Two of our machine's extruders stand low on the platform, each on a pair of these beams. Four a machine makes 160 a year.

Take the gearbox's back as zero, with distances counted toward the barrel's front. A steel plate under gearbox and motor, which weigh 934 kg together, lies on the beams from −50 to 1400 mm. Its underside is 100 mm above the deck. A barrel rest, 25 mm thick, is welded on at 3040 mm. The beams' centre lines are 750 mm apart.

As the barrel heats, the plate slides 6.5 mm along the beams and 1.3 mm across. Two shoulder screws, with 16 mm shoulders and M12 threads, guide it in slots: one over the first beam at 1330 mm, the other over the second at 450 mm. The other extruder is a mirror image. The deck is steel plate, and the hall is dusty.

The gap between deck and plate is 100 mm, and a standard hollow section of 200 x 100 x 8 mm laid flat fills it exactly. It only needs sawing, drilling and tapping, and S235 welds readily to the deck. Between its rounded corners it offers a sliding face about 176 mm wide for the plate.

Each beam is 3150 mm long, from −50 to 3100 mm. It therefore carries both the sliding plate and the barrel rest, and keeps the two in line.

The shoulder screws stand at different places on the two beams. Each beam still gets both M12 threads, 500 and 1380 mm from its rear end, and uses one. Since they lie on the centre line, a single part fits all four positions, including the mirrored extruder. The 8 mm wall gives the thread four full turns, enough for screws that only guide the plate; its weight rests on the beams.

The part in FreeCAD (millimetres):

```python
"""Low skid beam."""

import FreeCAD as App
import Part
from FreeCAD import Vector

SKID_BOX = (100, 200, 8)
SKID_L = 3150
SKID_BEAMS = (-150, 600)
SKID_Y = (-50, 1400)
SKID_GUIDES = list(zip(SKID_BEAMS, (1330, 450)))
SKID_GUIDE = (16, 12)


def pad(w, h, length, r):
    """Bar along Y with rounded long edges, centred on the origin."""
    bar = Part.makeBox(w, length, h, Vector(-w / 2, -length / 2, -h / 2))
    return bar.makeFillet(r, [e for e in bar.Edges if abs(e.Length - length) < 1e-6])


def box_section(section, length):
    """Hollow section (w, h, wall), centred on the origin."""
    w, h, wall = section
    outer = pad(w, h, length, 1.5 * wall)
    inner = pad(w - 2 * wall, h - 2 * wall, length, 0.5 * wall)
    return outer.cut(inner)


section = (SKID_BOX[1], SKID_BOX[0], SKID_BOX[2])

part = box_section(section, SKID_L)
for _, y in SKID_GUIDES:
    at = Vector(0, y - SKID_Y[0] - SKID_L / 2, 0)
    part = part.cut(Part.makeCylinder(SKID_GUIDE[1] / 2, section[1], at))

result = part
Part.show(result)
```
